In the flat gearbox of a mopping robot, 100,000 a year, a compound gear on a fixed 2 mm steel pin links two nylon gears: it must turn once for 3.67 turns of the first and 3.83 times for each turn of the last. Heights count from the 5 mm post that it stands on: the driving pinion (12 teeth, module 0.6, shift +0.3) is 16.85 mm away and spans 0 to 2.9 mm, where a disc of 10.5 mm radius begins above it; the driven wheel (46 teeth, module 0.8, shift −0.3) is 23.25 mm away and spans 3.0 to 6.0 mm, and a cover boss limits height to 6.9 mm. The housing leaves a radius of 14.5 mm, the gear runs greased at about 640 rpm, and a stall puts 34 mN m through it.

The ratios fix 44 teeth below and 12 above. Each set takes the opposite profile shift to its mate: −0.3 on the wheel and +0.3 on the pinion, which thickens the small teeth.

The wheel spans 0.2 to 2.3 mm. It therefore slides under the first gear's disc with 0.6 mm to spare and under the driven wheel with 0.7 mm. Its tip radius of 13.6 mm fits the housing. The pinion runs on to 6.7 mm, covering the driven teeth fully and leaving 0.2 mm of end float.

At stall the pinion carries 34 / 4.8 = 7.1 N. Over 3 mm of face, with a form factor of 0.3, that is about 10 MPa, light work for acetal, which also runs well against nylon.

Both gears are moulded as one piece, so no joint carries the torque. A 5 mm ring, 0.2 mm high, is the only face that rubs on the post. The bore is 2.1 mm, with a chamfer at each end.

The model, in CadQuery:

```python
"""Second gear, about its own axis. z counts from the floor that the robot stands on: the post's top is at 28.9 (GEAR_LOW)."""

import math
import cadquery as cq

STAGE_2 = (0.6, 12, 44)
STAGE_3 = (0.8, 12, 46)
SHIFT, BACKLASH, TOOTH_ROOT = 0.3, 0.15, 0.3  # in modules
GEAR_LOW = 28.9
GEAR_STEP = 31.2
GEAR_TOP = 35.6
PIN_RUN = 2.1

PRESSURE = math.radians(20)


def involute(angle):
    return math.tan(angle) - angle


def half_tooth(module, teeth, shift, r):
    """Half the angle that a tooth takes at radius r, without backlash."""
    base = module * teeth / 2 * math.cos(PRESSURE)
    return (math.pi / 2 + 2 * shift * math.tan(PRESSURE)) / teeth + involute(PRESSURE) - involute(math.acos(min(base / r, 1)))


def toothed(teeth, flank, floor, z0, z1):
    """A ring of teeth, the first on +x, from one flank's (radius, half angle) at root, start, middle and tip; round gaps down to floor."""
    at = lambda r, a: (r * math.cos(a), r * math.sin(a))
    root, root_angle = flank[0]
    outline = cq.Workplane("XY", origin=(0, 0, z0)).moveTo(*at(root, -root_angle))
    for k in range(teeth):
        middle = 2 * math.pi * k / teeth
        up = [at(r, middle - a) for r, a in flank]
        down = [at(r, middle + a) for r, a in flank]
        if len(flank) > 3:
            outline = outline.lineTo(*up[1])
        outline = outline.threePointArc(up[-2], up[-1]).lineTo(*down[-1]).threePointArc(down[-2], down[-3])
        if len(flank) > 3:
            outline = outline.lineTo(*down[0])
        outline = outline.threePointArc(
            at(floor, middle + math.pi / teeth),
            at(root, middle + 2 * math.pi / teeth - root_angle),
        )
    return outline.close().extrude(z1 - z0)


def spur(module, teeth, shift, z0, z1):
    pitch = module * teeth / 2
    root, tip, base = pitch + module * (shift - 1), pitch + module * (shift + 1), pitch * math.cos(PRESSURE)
    start = max(root, base)
    radii = ([root] if base > root + 0.03 else []) + [start, (start + tip) / 2 - 0.1 * module, tip]
    flank = [(r, half_tooth(module, teeth, shift, r) - BACKLASH / teeth) for r in radii]
    return toothed(teeth, flank, root - TOOTH_ROOT * module, z0, z1)


def bore(z0, z1, d, depth=0.25):
    """The tool for a hole from z0 to z1 with chamfered mouths."""
    r = d / 2
    return (
        cq.Workplane("XZ")
        .polyline([(0, z0), (r + depth, z0), (r, z0 + depth), (r, z1 - depth), (r + depth, z1), (0, z1)])
        .close()
        .revolve(360, (0, 0, 0), (0, 1, 0))
    )


result = (
    spur(STAGE_2[0], STAGE_2[2], -SHIFT, GEAR_LOW + 0.2, GEAR_STEP)
    .union(cq.Workplane("XY", origin=(0, 0, GEAR_LOW)).circle(5 / 2).extrude(0.2))
    .union(spur(*STAGE_3[:2], SHIFT, GEAR_STEP, GEAR_TOP))
    .cut(bore(GEAR_LOW, GEAR_TOP, PIN_RUN))
)
```
